Each thermal flowmeter has two identical sensing pins, so 6,000 sleeves a year, which hold a temperature chip in the gas and keep that gas, at up to 20 bar gauge and -40 to 100 °C, away from it without rusting. The sleeve sits in a 5 mm hole through the 2 mm floor of the probe's tip, where a side wall leaves 6.5 mm across on the inner side, and its closed end must reach 10 mm into the gas from the floor's outer face. A copper spacer, 3.5 mm across and 3.1 mm long, is soldered against the closed end and in one pin runs 30 K above the gas; slow gas takes only about 5 mW/K from that pin, so the heat that leaks along the sleeve into the floor must be no more than about that.

Heat leaking along the wall competes with the heat that the gas takes, so the wall decides this part. It is 316L, which conducts poorly and doesn't rust, and only 0.2 mm thick on a 4 mm pin. Above the spacer, 6.6 mm of bare wall loses 0.015 W/mm K × 2.4 mm² / 6.6 mm = 5.4 mW/K. A 0.5 mm wall would lose 12.5 mW/K.

Pressure allows this. The wall is squeezed at 2 × 2 / 0.2 = 20 MPa, and the 0.3 mm end sees 0.75 × 2 × (1.8 / 0.3)² = 54 MPa, against a yield of 170 MPa.

The 3.6 mm bore leaves 0.05 mm of solder all round the spacer. Where the sleeve passes the floor it thickens to 4.96 mm, and a 6 mm rim rests on the floor's inner side. The rim sets the depth and gives the weld metal to melt.

The sleeve is turned, drilled short and finished to depth with a flat end mill while its wall is thick, then ground outside, true to the bore. A drill's own point is 1.1 mm long and would pierce the 0.3 mm end.

The part in FreeCAD (millimetres):

```python
"""Pin sleeve, closed end down. z counts from the outer face of that end, so the floor's outer face lies at z = 10.

PIN_Z and BODY_Z are the heights of these two faces in the whole probe.
"""

import FreeCAD as App
import Part
from FreeCAD import Vector

PIN_Z = 16
BODY_Z = 26
TIP_FLOOR = 2
PIN_D = 4
PIN_WALL, PIN_FLOOR, PIN_HOLE, PIN_RIM, PIN_SEAT = 0.2, 0.3, 5, 6, BODY_Z + TIP_FLOOR - PIN_Z
PIN_BORE, PIN_L = PIN_D - 2 * PIN_WALL, PIN_SEAT + 0.6
PIN_OUTSIDE = [(PIN_D - 0.3, 0), (PIN_D, 0.15), (PIN_D, BODY_Z - PIN_Z), (PIN_HOLE - 0.04, BODY_Z - PIN_Z),
               (PIN_HOLE - 0.04, PIN_SEAT), (PIN_RIM, PIN_SEAT), (PIN_RIM, PIN_L)]


def turned(profile):
    """The solid of a closed (diameter, height) profile."""
    points = [Vector(d / 2, 0, z) for d, z in profile]
    face = Part.Face(Part.makePolygon(points + points[:1]))
    return face.revolve(Vector(0, 0, 0), Vector(0, 0, 1), 360)


sleeve = turned([(0, 0), *PIN_OUTSIDE, (0, PIN_L)])
bore = Part.makeCylinder(PIN_BORE / 2, PIN_L - PIN_FLOOR, Vector(0, 0, PIN_FLOOR))

result = sleeve.cut(bore)
Part.show(result)
```
